Make the container for one day's tablets: four doses in a row, for a pocket or a tray.

Datum: tray floor under its middle; x right, y back, z up, in mm.

- Identical neighbours at x = ±29; leave 1.5 between for a fingernail.
- Free width 24.0 at the floor, widening 1° a side up to z = 17.
- Tray front and rear walls 124.2 apart at their rim, z = 23.5, closing 1° a side downward. At least 7 stands above.
- Spring noses, 3 long, at y = ±30.5: tips at x = ±11.4, z = 15, undersides sloping out to ±12.2 at z = 12.5.
- Each dose: 15 mL, 18 mm opening, contents visible, own cover.
- Covers open 100° beside shut neighbours, with 3 to 10 N; hold 10 g upside down and in a 0.75 m drop; bear a 50 N thumb; last 520 openings.
- Food contact; lowest cost at 1,400,000 a year.

With four covers on each of 1.4 million boxes, nothing should be fitted by hand. Box, lids and hinges are therefore one injection moulding in natural polypropylene, which is translucent and folds without cracking. It is moulded with the lids open, then folded warm.

- Compartments are 22 × 29.3 mm at the rim and hold 16.9 mL.
- Each hinge is a 0.3 mm web that curls to a 0.8 mm radius, so it takes little of the gap to the next box.
- The lid's top is 1.5 mm thick, and the lid rests on the rim when pressed. Under the thumb it sees about 20 MPa on average, against a yield of about 30.
- A 7 × 7 mm tongue, slit free of the right wall, hooks 0.5 mm over a bar in the lid's 1.3 mm lip. It is strained only while it clicks. The estimated 4 N and the drop are to be tested.
- Notches for the noses sit at the dividers, which back the thinned wall.

The part in CadQuery (millimetres):

```python
"""Day box. Shut as in use, or as moulded, with the lids lying flat open."""

from math import pi, radians, tan
import cadquery as cq

DOSES = ("bed", "eve", "noon", "morn")  # front to back
DAY_PITCH, DOSE_PITCH = 29, 30.5
DOSE_Y = [(i - (len(DOSES) - 1) / 2) * DOSE_PITCH for i in range(len(DOSES))]
DRAFT = 1
SLOPE = tan(radians(DRAFT))
BOX_W, BOX_H, BOX_R = 25, 28.9, 2
BOX_WALL, DIVIDER = 1.5, 1.2
CELL_R, CELL_FLOOR_R, BOX_FOOT_R = 1.8, 1.2, 1.4
CELL_W, CELL_L = BOX_W - 2 * BOX_WALL, DOSE_PITCH - DIVIDER
BOX_L = len(DOSES) * DOSE_PITCH - DIVIDER + 2 * BOX_WALL
LID_H, LID_R, LID_EDGE_R, LID_GAP, LIP = 2.6, 3.5, 0.8, 0.8, 1.3
LID_T, SKIRT, SEAT = 1.5, 1.2, 0.9
SEAM = 0.1  # between a shut lid and the rim
LID_Z = BOX_H + SEAM
LID_TOP = LID_Z + LID_H
SWING = 180
HINGE_L, HINGE_GAP = 22, 0.3
WEB, NECK_R, ROOT_T = 0.3, 0.5, 1
HINGE_X, HINGE_Z = -BOX_W / 2, LID_TOP - LID_EDGE_R  # the centre of the fold
FOLD = pi * (LID_EDGE_R - WEB / 2)  # the length of the web; all but its neck is the land, 1.5 long
ROOT_H = HINGE_Z - LID_EDGE_R + WEB - BOX_H
TONGUE_W, TONGUE_L, SLIT = 7, 7, 0.6
BARB, LAND, LEAD_IN = 0.5, 0.1, 0.3  # the overlap, the barb's blunt tip and the chamfers that shut it
HOLD_ANGLE = 30  # of the barb's underside, from level
HOLD_SLOPE = tan(radians(HOLD_ANGLE))
POCKET_W, POCKET_L, POCKET_H = 2.5, 8, 1.8
KEEPER_H, KEEPER_PLAY = 0.8, 0.05
KEEPER_X = BOX_W / 2 + LIP - SKIRT
BARB_X, BARB_Z = KEEPER_X + BARB, LID_Z + KEEPER_H + KEEPER_PLAY + HOLD_SLOPE * BARB  # its tip
TONGUE_TOP = BARB_Z + LAND + LEAD_IN
NOSE = 0.8
NOSE_Z = 15
RAMP = 2.5
NOTCH_L = 4.5
RIB_Y = (-DOSE_PITCH, DOSE_PITCH)
RAMP_Z = NOSE_Z - RAMP
RAMP_X = (DAY_PITCH - BOX_W) / 2 + SLOPE * (BOX_H - RAMP_Z)  # from midway between two boxes to the wall of either, at the foot of a nose's sloping underside
DIMPLE_D, DIMPLE = 4.5, 0.8


def repeat(part, places=DOSE_Y):
    """Copies of a part along y, by default one for each compartment"""
    copies = [part.val().moved(cq.Location((0, y, 0))) for y in places]
    return cq.Workplane(obj=cq.Compound.makeCompound(copies))


def hinge_part(shut):
    """The web and its root, about the centre of the fold: half a loop when shut, and flat in the mould"""
    fold = cq.Workplane("XZ", origin=(HINGE_X, 0, HINGE_Z))
    inner_r = LID_EDGE_R - WEB
    if shut:
        web = (
            fold.moveTo(0, -LID_EDGE_R)
            .threePointArc((-LID_EDGE_R, 0), (0, LID_EDGE_R))
            .lineTo(0, inner_r)
            .threePointArc((-inner_r, 0), (0, -inner_r))
            .close()
            .extrude(HINGE_L / 2, both=True)
        )
    else:
        web = fold.moveTo(-FOLD / 2, WEB / 2 - LID_EDGE_R).rect(FOLD, WEB).extrude(HINGE_L / 2, both=True)
    root = (
        fold.moveTo(ROOT_T / 2, BOX_H - HINGE_Z + ROOT_H / 2)
        .rect(ROOT_T, ROOT_H)
        .extrude(HINGE_L / 2, both=True)
    )
    return (
        web.union(root)
        .edges("|Y")
        .edges(cq.selectors.NearestToPointSelector((HINGE_X, 0, HINGE_Z - LID_EDGE_R)))
        .fillet(NECK_R)
    )


def tongue_slits():
    """The two round-ended slits that free each tongue from the right wall"""
    slits = (
        cq.Workplane("YZ", origin=(BOX_W / 2, 0, BARB_Z))
        .rarray(TONGUE_W + SLIT, 1, 2, 1)
        .slot2D(2 * TONGUE_L + SLIT, SLIT, 90)
        .extrude(BOX_WALL + BARB, both=True)
    )
    return repeat(slits)


def lid_blocks(height, inset=0, seat=0):
    """Four round-cornered blocks on the plan of the lids, drawn in all round and further at the right"""
    plan = cq.Workplane("XY", origin=((LIP - LID_EDGE_R - seat) / 2, 0, LID_Z))
    gaps = (
        plan.rarray(1, DOSE_PITCH, 1, len(DOSES) - 1)
        .rect(2 * BOX_W, LID_GAP + 2 * inset)
        .extrude(height)
    )
    return (
        plan.rect(LID_EDGE_R + BOX_W + LIP - 2 * inset - seat, BOX_L - 2 * inset)
        .extrude(height)
        .cut(gaps)
        .edges("|Z")
        .fillet(LID_R - inset)
    )


def shut_lids():
    """The four lids of a day box, lying over the rim."""
    lids = lid_blocks(LID_H).faces(">Z").edges().fillet(LID_EDGE_R)
    # Hollow underside, whose right skirt is wide enough to lie on the wall
    lids = lids.cut(lid_blocks(LID_H - LID_T, SKIRT, SEAT))
    # The left edge is round below too, so that its corners roll on the rim
    edge = cq.Workplane("XZ", origin=(HINGE_X, 0, LID_Z + LID_EDGE_R))
    roll = edge.circle(LID_EDGE_R).extrude(2 * BOX_L, both=True)
    corner = edge.moveTo(-LID_H / 2, -LID_H / 2).rect(LID_H, LID_H).extrude(BOX_L, both=True)
    lids = lids.cut(corner.cut(roll))
    # Room for the hinge between those corners
    inner_r = LID_EDGE_R - WEB
    root_top = LID_Z + ROOT_H - HINGE_Z
    room = (
        cq.Workplane("XZ", origin=(HINGE_X, 0, HINGE_Z))
        .moveTo(-LID_H, -LID_H)
        .lineTo(ROOT_T + HINGE_GAP, -LID_H)
        .lineTo(ROOT_T + HINGE_GAP, root_top)
        .lineTo(inner_r, root_top)
        .lineTo(inner_r, 0)
        .tangentArcPoint((-inner_r, inner_r))
        .lineTo(0, LID_H)
        .lineTo(-LID_H, LID_H)
        .close()
        .extrude(HINGE_L / 2 + HINGE_GAP, both=True)
    )
    lids = lids.cut(repeat(room))
    # A pocket for each tongue, a lead-in under the keeper and a slot over it
    pocket = (
        cq.Workplane("XZ", origin=(KEEPER_X, 0, LID_Z))
        .polyline([
            (-POCKET_W, 0), (LEAD_IN, 0), (0, LEAD_IN), (0, KEEPER_H),
            (SKIRT, KEEPER_H), (SKIRT, POCKET_H), (-POCKET_W, POCKET_H),
        ])
        .close()
        .extrude(POCKET_L / 2, both=True)
    )
    return lids.cut(repeat(pocket))


shut = True

lids, hinge, slits = shut_lids(), hinge_part(shut), tongue_slits()
if not shut:
    lids = lids.rotate((HINGE_X, 0, HINGE_Z), (HINGE_X, -1, HINGE_Z), SWING).translate((-FOLD, 0, 0))

rim = cq.Workplane("XY", origin=(0, 0, BOX_H))
box = (
    rim.placeSketch(cq.Sketch().rect(BOX_W, BOX_L).vertices().fillet(BOX_R))
    .extrude(-BOX_H, taper=DRAFT)
    .faces("<Z")
    .edges()
    .fillet(BOX_FOOT_R)
)
# Compartments
cell = (
    rim.placeSketch(cq.Sketch().rect(CELL_W, CELL_L).vertices().fillet(CELL_R))
    .extrude(BOX_WALL - BOX_H, taper=DRAFT)
    .faces("<Z")
    .edges()
    .fillet(CELL_FLOOR_R)
)
box = box.cut(repeat(cell))
# Tongues, with their barbs above the rim
tongue = (
    cq.Workplane("XZ")
    .polyline([
        (CELL_W / 2, BOX_H), (BOX_W / 2, BOX_H), (BOX_W / 2, BARB_Z - HOLD_SLOPE * (BARB_X - BOX_W / 2)), (BARB_X, BARB_Z),
        (BARB_X, BARB_Z + LAND), (BARB_X - LEAD_IN, TONGUE_TOP), (CELL_W / 2 + LEAD_IN, TONGUE_TOP),
    ])
    .close()
    .extrude(TONGUE_W / 2, both=True)
)
box = box.union(repeat(tongue)).cut(slits)
# Notches for the tray's noses, in both long walls
notch = (
    cq.Workplane("XZ", origin=(DAY_PITCH / 2 - RAMP_X - NOSE, 0, NOSE_Z))
    .polyline([(0, 0), (2 * NOSE, -2 * RAMP), (2 * NOSE, RAMP), (0, RAMP / 4)])
    .close()
    .extrude(NOTCH_L / 2, both=True)
)
box = box.cut(repeat(notch, RIB_Y)).cut(repeat(notch.mirror("YZ", (0, 0, 0)), RIB_Y))
box = box.cut(cq.Workplane(obj=cq.Solid.makeCone(DIMPLE_D / 2, DIMPLE_D / 2 - DIMPLE, DIMPLE)))
# Hinges and lids
box = box.union(repeat(hinge)).union(lids)

result = box
```
